- Job: hide the cup magazine of an ice cream kiosk from customers who look in through the front window.
- Datum: where the back wall's front face meets the ceiling, on the magazine's axis. x is to the right, y forward, z down.
- The magazine fills x -115 to +115, y 0 to 239, z 262 to 695.
- It hangs on brackets inside its two sides. Their screws go into the ceiling at x -170.5 and +144.5, y 60 and 180, and into the wall at the same x, z 700. Each screw lies 16 mm from the side that its bracket is on.
- A robot's fork passes below, left of x +112, its top at z 754. Left free for its hand from the front: x +5 to +112, up to z 700.
- Load: its own weight, and wiping with a wet cloth.
- 120 a year.

The hood only has to look clean and carry itself, so it is 1.5 mm DC01 sheet, laser-cut and powder coated. One strip makes front and both sides. Its corners are rolled to 44 mm outside, which stiffens the sheet and leaves no seam to wipe round.

The bracket screws are 315 apart. With 16 mm and one wall on each side, the hood is 350 wide. The front's inner face stands at y 245.5, 6.5 clear of the magazine. The back stays open, 1 mm off the wall, and the top ends 2 mm under the ceiling, so uneven welding doesn't make it bind.

The lower edge at z 748 covers the magazine and clears the fork by 6 mm. A notch from x +1 to +117 rises to z 696 for the robot's hand, and clears it by 4 mm. Up to z 693 it would bare the lowest 2 mm of the magazine; at z 696 the sheet ends 1 mm below it. Right of the notch the sheet runs down to z 769.

CAD program (CadQuery, mm):

```python
"""Left shroud, drawn where it hangs in the kiosk: x to the right, y to the rear, z up. The brief's datum lies at (-236, 730, 1800)."""

import cadquery as cq

SKIN = 1.5
CEILING_Z = 1800
WALL_Y = 730
LEFT_SHROUD = dict(x0=-424, x1=-74, y=483, z=1052, notch=(-235, -119, 1104), low=1031)
SHROUD_R, SHROUD_GAP = 44, 2

s = LEFT_SHROUD
left, right, front, back = s["x0"], s["x1"], s["y"], WALL_Y - 1
low = s["low"]

part = (
    cq.Workplane("XY", origin=(0, 0, low))
    .moveTo(left, back)
    .lineTo(left, front + SHROUD_R)
    .tangentArcPoint((left + SHROUD_R, front), relative=False)
    .lineTo(right - SHROUD_R, front)
    .tangentArcPoint((right, front + SHROUD_R), relative=False)
    .lineTo(right, back)
    .lineTo(right - SKIN, back)
    .lineTo(right - SKIN, front + SHROUD_R)
    .tangentArcPoint((right - SHROUD_R, front + SKIN), relative=False)
    .lineTo(left + SHROUD_R, front + SKIN)
    .tangentArcPoint((left + SKIN, front + SHROUD_R), relative=False)
    .lineTo(left + SKIN, back)
    .close()
    .extrude(CEILING_Z - SHROUD_GAP - low)
)

x0, x1, top = s["notch"]
cut = (
    cq.Workplane("XZ")
    .polyline([
        (left - 5, low - 5), (x1, low - 5), (x1, top),
        (x0, top), (x0, s["z"]), (left - 5, s["z"]),
    ])
    .close()
    .extrude(-WALL_Y)
)

result = part.cut(cut)
```
